- Joins the clear lid of a floor scrubber's dirty-water tank to the tank, at one end of the lid.
- Datum: the tank's flat seat is z = 0, the lid's end face is x = 0 with x pointing away from the lid, and y = 0 is the middle.
- Tank: two M5 threads at x 19, y ±18.
- Lid: two M5 screws through its end face at z 10.5, y ±18.
- The seat's pocket reaches out to x 32 and is 76 mm wide.
- The lid is opened by hand through 100°. Suction pulls it down onto a soft gasket, and the hinge must let it settle.
- Dirty water and detergent.
- 2,000 a year.

A pinned hinge would fix the lid's height and could hold it off its gasket. A strip of 3 mm chloroprene rubber bends through the 100° and also gives as the lid settles. It has no pin to corrode.

The strip is cut flat on a steel-rule die, about 64 x 41 mm, and takes its right-angle bend when it is screwed on. One leg lies on the seat out to 27 mm from the lid, and the other stands 19 mm up the lid's end face. Both stay inside the pocket.

The four holes are 5.5 mm for M5 screws. At least 5 mm of rubber is left between each hole and the nearest edge, so that the screws don't tear out. The width puts 14 mm outside each screw's centre.

The model, in FreeCAD:

```python
"""Lid hinge. Here x points towards the lid, whose end face is at x = -146; y and z are as in the brief."""

import math

import FreeCAD as App
import Part
from FreeCAD import Vector

LID_PLAN = (-146, 150, 110)
BLADE = 3
SIDES = (-1, 1)

SEAT_SCREWS = [(-165, s * 18) for s in SIDES]
LID_SCREWS = [(s * 18, 10.5) for s in SIDES]

leg = LID_PLAN[0] + 0.3  # outer face of the upright leg
bend = 2 * BLADE  # outer radius; the inner radius is BLADE


def point(x, z):
    return Vector(x, -32, z)


def bend_middle(radius):
    d = radius * math.sqrt(0.5)
    return point(leg - bend + d, bend - d)


profile = Part.Wire([
    Part.makeLine(point(-173, 0), point(leg - bend, 0)),
    Part.Arc(point(leg - bend, 0), bend_middle(bend), point(leg, bend)).toShape(),
    Part.makeLine(point(leg, bend), point(leg, 19)),
    Part.makeLine(point(leg, 19), point(leg - BLADE, 19)),
    Part.makeLine(point(leg - BLADE, 19), point(leg - BLADE, bend)),
    Part.Arc(point(leg - BLADE, bend), bend_middle(BLADE), point(leg - bend, BLADE)).toShape(),
    Part.makeLine(point(leg - bend, BLADE), point(-173, BLADE)),
    Part.makeLine(point(-173, BLADE), point(-173, 0)),
])
hinge = Part.Face(profile).extrude(Vector(0, 64, 0))

holes = [Part.makeCylinder(5.5 / 2, 5, Vector(x, y, BLADE), Vector(0, 0, -1)) for x, y in SEAT_SCREWS]
holes += [Part.makeCylinder(5.5 / 2, 5, Vector(leg, y, z), Vector(-1, 0, 0)) for y, z in LID_SCREWS]

result = hinge.cut(holes)
Part.show(result)
```
